- Connects a sliding guard gate to a wheel that runs in a track behind fixed covers. Each gate hangs on two.
- Datum: the wheel's middle, on its axis. Distances run outward toward the gate.
- Wheel: M12 stud, with 20 mm of thread beyond a shoulder at 19 mm.
- Gate: the inner face of its upright 3 mm steel sheet is at 193 mm. The sheet is DC01; its foot, 170 mm below the axis, is folded inward as far as 102 mm, and its top, 25 mm above the axis, as far as 108 mm. At each end of the gate, 40 mm beside the wheel's middle, an 8 mm plate of S235 is welded to the sheet and both folds, and reaches in to 102 mm.
- Slit: between 90 and 100 mm out, this part passes a skirt that ends 15 mm below the axis and, on one of the two, a cover that ends 15 mm above it, over the whole 1,400 mm of travel.
- Buffers: 25 mm in diameter, centred 30 mm out, reaching 3.5 mm above the axis. They stop the gate by this part's side.
- Load: a gate weighs about 100 kg, so 500 N each. It is pushed by hand.
- 480 a year.

The gate's weight has to pass through a slit 30 mm high, so the hanger is a flat arm. I saw it from 40 x 20 mm bar of S235, 174 mm long, and weld it to the inside of the gate's sheet. The 20 mm height leaves 5 mm above and below in the slit.

Held by the gate's sheet alone, the arm would bend most at the weld: 500 × 193 / (40 × 20² / 6) = 36 N/mm². The gate's sheet is too weak for this weld on its own: even if the sheet above and below the arm shares the moment over 100 mm of its length, it bends at 500 × 193 / 2 / (100 × 3² / 6) = 320 N/mm², and DC01 yields at 280 at most. The buffers load it harder still: a gate pushed at 0.3 m/s against a buffer that gives 5 mm meets 100 × 0.3² / 0.005 = 1,800 N, 163 mm from the sheet, which is three times the weight's moment, and sideways. So a 20 x 20 mm packing fills the gap between each arm and the end plate beside it, running 85 mm inward from the sheet and welded to both. It ends 8 mm short of the slit. Its weld to the end plate runs along its underside and up its inner end, which the torch reaches from the gate's open side. The end plate takes the weight edgewise. The buffer's push pulls on it with up to 1,800 × 163 / 85 = 3,450 N at the packing's inner end; over 50 mm of its width it bends at 3,450 × 25 × 170 / 195 / (50 × 8² / 6) = 140 N/mm², and S235 yields at 235. The packing leaves 89 mm of the arm free, and ends 108 mm from the wheel's middle. The wheel's load bends the arm there at 500 × 108 / (40 × 20² / 6) = 20 N/mm², and the arm's own bending lets the gate sink only about 0.04 mm against the wheel, so the arm doesn't close the gap to the skirt.

The end face carries the wheel. An M12 hole, 26 mm deep, takes the 20 mm stud up to its shoulder.

Flat bar also gives flat sides, which meet the buffers directly, so the gate needs no separate stop. Two cut lengths, welded together, and one tapped hole are the whole part. Turned over, it fits the gate's other end; it gets its powder coat with the gate.

CAD program (CadQuery, mm):

```python
"""Gate hanger. The wheel's middle lies at (0, -TRACK_Y, WHEEL_Z), and -Y points outward to the gate."""

import cadquery as cq

OUTRIGGER_Z1 = 852
TRACK_Y = 574
TRACK_T = 3
WHEEL_D = 47
WHEEL_Z = OUTRIGGER_Z1 + TRACK_T + WHEEL_D / 2
GATE_T = 3
GATE_FOOT_Y = 770
HANGER_W = 40
PACKING_W = 20  # the gap to the gate's end plate
PACKING_L = 85  # from the gate's sheet inward

hanger = (
    cq.Workplane("XY", origin=(0, GATE_T - GATE_FOOT_Y, WHEEL_Z))
    .box(HANGER_W, GATE_FOOT_Y - GATE_T - TRACK_Y - 19, 20, centered=(True, False, True))
    .faces(">Y")
    .workplane(centerOption="CenterOfMass")
    .hole(12, 26)
)

# The packing to the gate's end plate; turned over, the part fits the gate's other end
packing = cq.Workplane("XY", origin=(HANGER_W / 2, GATE_T - GATE_FOOT_Y, WHEEL_Z)).box(
    PACKING_W, PACKING_L, 20, centered=(False, False, True)
)
hanger = hanger.union(packing)

result = hanger
```
